A camera arch is folded by hand through 86° on two 12 mm shoulder screws, each inside a steel tube with a 16 mm bore, 21.7 mm long, and something must guide the screw in that bore. At one end of the bore lies a friction washer and at the other a steel thrust washer, and springs press this stack together with 5 kN, a force that must stay in the steel. Pushing on the locked arch loads each pivot with about 1 kN across the screw; the joint stands in rain and dust and should not need grease, which would spoil the friction washer; 120 are needed a year.

Grease is ruled out, so the bearing surface has to slide dry and not rust. Acetal does both. Over 12.15 x 20.7 mm, 1 kN is only 4 MPa, which it can take. At 120 a year the bush is turned from rod and parted off; a mould would not pay.

Its outside is 16.1 mm, so it is pressed into the bore by 0.1 mm and stays put. The press closes the bush a little, and its 12.15 mm bore leaves play for that.

The length matters most. At 20.7 mm, the bush stops 0.5 mm short of each end of the tube's bore. The washers therefore bear on steel, and the 5 kN never squeezes the plastic, which would creep and let the friction fall.

A 0.8 mm chamfer on the end that enters first helps it into the bore.

The model, in CadQuery:

```python
"""Pivot bush."""

import cadquery as cq

LEG_FLANGE = 38
THRUST_WASHER = (12.2, 25, 3)
DISC_SPRING, DISC_SPRING_CONE, SPRING_PAIRS, SPRING_SQUEEZE = (12.2, 25, 1.5), 0.55, 4, 1.4  # DIN 2093 A 25, nested pairs in series: 5 kN, at 64 % of their travel
SPRING_FREE = SPRING_PAIRS * (2 * DISC_SPRING[2] + DISC_SPRING_CONE)
SPRING_FITTED = SPRING_FREE - SPRING_SQUEEZE
PIVOT_SHIM = (12.1, 18, 0.5)  # picked so that the upright arch starts at a pull of 120 to 140 N on the crossbar; 0.1 more on both sides adds 9 N
SPRING_SEAT = round(LEG_FLANGE - PIVOT_SHIM[2] - SPRING_FITTED - THRUST_WASHER[2], 1)
BUSH = (12.15, 16.1, SPRING_SEAT - 2 * 0.5)  # bore, outside diameter, length

bore, outside, length = BUSH

result = (
    cq.Workplane("XY", origin=(0, 0, 0.5))
    .circle(outside / 2)
    .circle(bore / 2)
    .extrude(length)
    .faces("<Z").edges().chamfer(0.3)
    .faces(">Z").edges(cq.selectors.RadiusNthSelector(-1)).chamfer(0.8)
    .faces(">Z").edges(cq.selectors.RadiusNthSelector(0)).chamfer(0.5)
)
```
